- What it does: closes the top of a lifting sleeve, takes the thrust of a gas spring, and guides a slide that raises the head further.
- Datum: the sleeve's top end, in its middle plane, 41 mm behind its front face; x right, y to the rear, z up.
- Sleeve: 82 mm at its widest, from y = −41 to 24, and to y = 30 in a 16 mm wide rib on the middle of its back, which the cap leaves uncovered; with M4 threads at (±34.5, −31) and (±27.5, 17).
- Gas spring: M6 stud, 8 mm long, at (0, −12.5), pushing up with 60 N.
- Slide: aluminium bar, 45 × 15 mm, centred at (0, 12.7), travelling 100 mm. A screw head on its front face, 7.6 mm across and 2.2 mm high, must be stopped at z = 0.
- Side load: with the slide fully out, a 70 N head 123 mm in front of it, guided again 101 mm lower, presses forward with 85 N.
- Room above: the head's shell comes down to z = 15.
- Wiped with ethanol.
- 2,000 wanted each year.

The slide is aluminium and must not rub on metal, so the cap itself is its upper bearing, in acetal. The opening is 45.25 × 15.25 mm at the top, 0.125 mm free all round, and widens slightly downward for the mould. Even on the top 2 mm alone, 85 N over 45 × 2 mm is only 0.9 MPa.

Under a 3 mm roof the front part is hollow, which keeps the walls even. A 12 mm boss with an M6 thread hangs there and takes the spring's stud. A 2 mm rib runs from the front wall through this boss to the wall beside the slide, so it stiffens the roof against the 60 N and backs the wall that the slide leans on.

That wall is about 3 mm thick, and its lower edge stops the slide's screw head after 100 mm. Four countersunk M4 screws go right through into the sleeve and end flush, leaving a top that wipes clean.

CAD program (FreeCAD, mm):

```python
"""Top cap. The sleeve's top end, z = 0 in the brief, lies at z = 231 here; x and y are the same."""

from math import acos, radians, sin, tan
import FreeCAD as App
import Part
from FreeCAD import Vector

COLUMN_W = 82
COLUMN_FRONT = -41
COLUMN_BACK = 24
COLUMN_BACK_W = 64
COLUMN_CHAMFER = 7
SLEEVE_TOP = 231
CAP_TOP = 245
SLEEVE_PORTS = [(-34.5, -31), (34.5, -31), (-27.5, 17), (27.5, 17)]
STRUT_Y = -12.5
SLIDE_W = 45
SLIDE_T = 15
SLIDE_FRONT = 5.2
PLAY = 0.25


def spans(points, z, inset=0):
    """A profile as lines (a, b) and arcs (a, middle, b), with its corners rounded."""
    corners = []
    for k, (x, y, r) in enumerate(points):
        here = Vector(x, y, z)
        a, b = ((Vector(*points[i % len(points)][:2], z) - here).normalize() for i in (k - 1, k + 1))
        half = acos(a.dot(b)) / 2
        inward = (a + b).normalize()
        # The outlines run counterclockwise: a left turn is an outer corner
        turn = 1 if b.cross(a).z > 0 else -1
        here = here + inward * (turn * inset / sin(half))
        if r:
            r -= turn * inset
            corners.append((here + a * (r / tan(half)), here + inward * (r / sin(half) - r), here + b * (r / tan(half))))
        else:
            corners.append((here,))
    out = []
    for corner, following in zip(corners, corners[1:] + corners[:1]):
        out.append((corner[-1], following[0]))
        if len(following) == 3:
            out.append(following)
    return out


def outline(points, z, inset=0):
    return Part.Wire([(Part.LineSegment(*s) if len(s) == 2 else Part.Arc(*s)).toShape() for s in spans(points, z, inset)])


def mirrored(half):
    """A whole outline from its right half."""
    return half + [(-p[0], *p[1:]) for p in half[::-1]]


def box(w, h, r=0, x=0, y=0):
    return [(x + i * w / 2, y + j * h / 2, r) for i, j in ((1, -1), (1, 1), (-1, 1), (-1, -1))]


def pad(points, z0, z1, draft):
    """Extrudes an outline from z0 to z1; it narrows on its way by the draft."""
    inset = abs(z1 - z0) * tan(radians(draft))
    return Part.makeLoft([outline(points, z0), outline(points, z1, inset)], True, True)


def rounds(places, d, z0, z1, draft):
    """Bosses or holes from z0 to z1, d across at z0."""
    h = abs(z1 - z0)
    way = Vector(0, 0, 1 if z1 > z0 else -1)
    return [Part.makeCone(d / 2, d / 2 - h * tan(radians(draft)), h, Vector(x, y, z0), way) for x, y in places]


def sunk(places, d, z):
    """Countersinks for ISO 10642 screws, into the face at z from above."""
    return [Part.makeCone(1.12 * d, d / 2, 0.62 * d, Vector(x, y, z), Vector(0, 0, -1)) for x, y in places]


SLIDE_Y = SLIDE_FRONT + SLIDE_T / 2

under, back = CAP_TOP - 3, SLIDE_FRONT - 3
w, c, front = COLUMN_W / 2 - 1, COLUMN_CHAMFER - 0.6, COLUMN_FRONT + 1

cap = pad(mirrored([(w - c, front, 1), (w, front + c, 1), (COLUMN_BACK_W / 2, COLUMN_BACK, 2)]), SLEEVE_TOP, CAP_TOP, 2)
# The rounding starts on the straight back edge
rim = [e for e in cap.Edges if e.BoundBox.ZMin > CAP_TOP - 0.01]
cap = cap.makeFillet(0.8, sorted(rim, key=lambda e: -e.CenterOfMass.y))
cap = cap.cut(pad(mirrored([(33, -37, 1), (33, -35.2, 0.6), (30, -33, 1), (30, -26.5, 1), (35.5, -26.5, 1), (32, back, 1)]), SLEEVE_TOP, under, 1))

strut = rounds([(0, STRUT_Y)], 12, under, SLEEVE_TOP, 1)[0]
rib = pad(box(2, 41, 0, 0, -17.5), under, SLEEVE_TOP + 1, 1)
cap = cap.fuse(strut).fuse(rib).removeSplitter()

cap = cap.cut(Part.makeCylinder(3, under - SLEEVE_TOP, Vector(0, STRUT_Y, SLEEVE_TOP)))
for side in (-1, 1):
    cap = cap.cut(pad(box(4.4, 7, 1, side * 27.5, 8), SLEEVE_TOP, under, 1))
cap = cap.cut(pad(box(SLIDE_W + PLAY, SLIDE_T + PLAY, 0.4, 0, SLIDE_Y), CAP_TOP, SLEEVE_TOP, -0.5))
for hole in rounds(SLEEVE_PORTS, 4.5, CAP_TOP, SLEEVE_TOP, -0.5) + sunk(SLEEVE_PORTS, 4, CAP_TOP):
    cap = cap.cut(hole)

result = cap.removeSplitter()
Part.show(result)
```
